A drone carries a warning siren out to one side of its release box, clear of the load that hangs below. This part holds the siren.

Requirements, measured from the middle of the box, y sideways, z = 0 on the underside of the box's 3 mm roof:
- The siren hangs at y = -262. Its closed top is 78 across, and its driver has two M4 threads at y = -276 and -248.
- The siren weighs 0.4 kg with its driver.
- The roof reaches out to y = -96. Only 4 mm is free above it, so the part goes underneath.
- The box's side wall stands from y = -95 to -87. The part leaves through an opening in its top edge, 40.6 wide and 20.3 high.
- A gear case fills the box's middle out to y = -35.
- Rotors turn at 2,900 rpm in hover with two blades each, so they shake the part at 48 and 97 Hz.
- Rain, -10 to 50 °C.
- Build rate: 60 a year.

Vibration matters more than strength here. A 40 × 20 × 2 mm box section in 6061 has a second moment of 14,400 mm⁴. With 0.4 kg held 186 mm beyond the outer roof screw, it sags 0.008 mm, so the beam alone rings at about 170 Hz, above both rotor frequencies. The thin roof will lower that, so it needs a tap test. Bending stress stays under 1 MPa, even across a screw hole.

Stock section needs no tool: it is sawn to 258 mm, drilled in a jig and anodised. It runs from y = -42, which leaves 7 mm to the gear case, to y = -300, 1 mm short of the far edge of the siren's top.

Four 4.5 mm holes pass through both walls for M4 screws: two at y = -76 and -54, which come down through the roof into lock nuts under the tube, and two over the driver's threads. Spacers 16 mm long fit between the walls, so that the screws do not crush the tube.

The model, in FreeCAD:

```python
"""Horn boom. Here z = 0 is the tube's mid-height, 10 mm below the roof's underside."""

import FreeCAD as App
import Part
from FreeCAD import Vector

CLEAR = {3: 3.4, 4: 4.5, 5: 5.5, 6: 6.6, 8: 9}  # clearance holes, ISO 273
BOOM, BOOM_YS, BOOM_BOLTS = (40, 20, 2), (-300, -42), (-76, -54)
HORN_Y = -262
SIREN_SCREWS = (-14, 14)


def holes(points, d, h):
    return [Part.makeCylinder(d / 2, 2 * h, Vector(x, y, -h)) for x, y in points]


BOOM_HOLES = [(0, y) for y in (*BOOM_BOLTS, *(HORN_Y + y for y in SIREN_SCREWS))]


def make_horn_boom():
    w, h, t = BOOM
    length = BOOM_YS[1] - BOOM_YS[0]
    outer = Part.makeBox(w, length, h, Vector(-w / 2, BOOM_YS[0], -h / 2))
    inner = Part.makeBox(w - 2 * t, length, h - 2 * t, Vector(-w / 2 + t, BOOM_YS[0], -h / 2 + t))
    return outer.cut(inner).cut(holes(BOOM_HOLES, CLEAR[4], h))


result = make_horn_boom()
Part.show(result)
```
